- Keeps a lifting horn from sliding off the end of its shaft. The horn's steel spine is keyed and carries the torque; this part sees only side knocks.
- Shaft: 4 mm square steel. Taking the spine's outer face as zero, the full square ends at 5.4 mm and the shaft at 6.6 mm.
- The horn's outer face is at 6.5 mm, and this part may not stand beyond it.
- Room round the shaft's axis: 8 mm radius, and 13 mm on the side toward the horn's arm.
- It must come off with hand tools, and leave the shaft unmarked.
- Arena dust and shocks.
- Two a year.

A set screw would mark the shaft, so this is a split clamp that grips two opposite flats. A 6 mm aluminium plate uses the length there is and stays 0.5 mm inside the horn's face.

The laser cuts outline, square and slit in one pass. The square is 4.15 mm, loose enough to slide on. The slit is 1.2 mm wide, so it can take up that play without closing.

An M3 screw crosses the slit 6 mm from the axis. That leaves 2.2 mm of metal between the square and the screw's clearance hole. The near jaw is drilled 3.4 mm and the far one tapped, so the screw pulls them together. A flat on the near jaw seats its head. The ring round the shaft has a radius of 6.5 mm, and the jaws reach out to 10.5 mm, toward the horn's arm, where there is room.

The part in OpenSCAD (millimetres):

```openscad
// Shaft clamp.

$fn = 96;

M3_CLEAR = 3.4;
CLAMP_PLAY = 0.15;
SHAFT = 4;
SPINE_R = 6.5;
CLAMP_T = 6;
CLAMP_SCREW = 6;
CLAMP_TAIL = 10.5;
CLAMP_HALF = 5;
CLAMP_SLIT = 1.2;

module clamp_outline() {
    difference() {
        union() {
            circle(SPINE_R);
            offset(r = 1) offset(delta = -1)
                translate([0, -CLAMP_HALF])
                    square([CLAMP_TAIL, 2 * CLAMP_HALF]);
        }
        translate([CLAMP_SCREW - 3.3, CLAMP_HALF])
            square([CLAMP_TAIL - CLAMP_SCREW + 3.3, 12 - CLAMP_HALF]);
    }
}

module clamp_blank() {
    difference() {
        clamp_outline();
        square(SHAFT + CLAMP_PLAY, center = true);
        translate([0, -CLAMP_SLIT / 2])
            square([CLAMP_TAIL + 1, CLAMP_SLIT]);
    }
}

module clamp() {
    difference() {
        linear_extrude(CLAMP_T) clamp_blank();
        translate([CLAMP_SCREW, 0, CLAMP_T / 2]) {
            rotate([-90, 0, 0]) cylinder(d = M3_CLEAR, h = SPINE_R);
            rotate([90, 0, 0]) cylinder(d = 3, h = SPINE_R);
        }
    }
}

clamp();
```
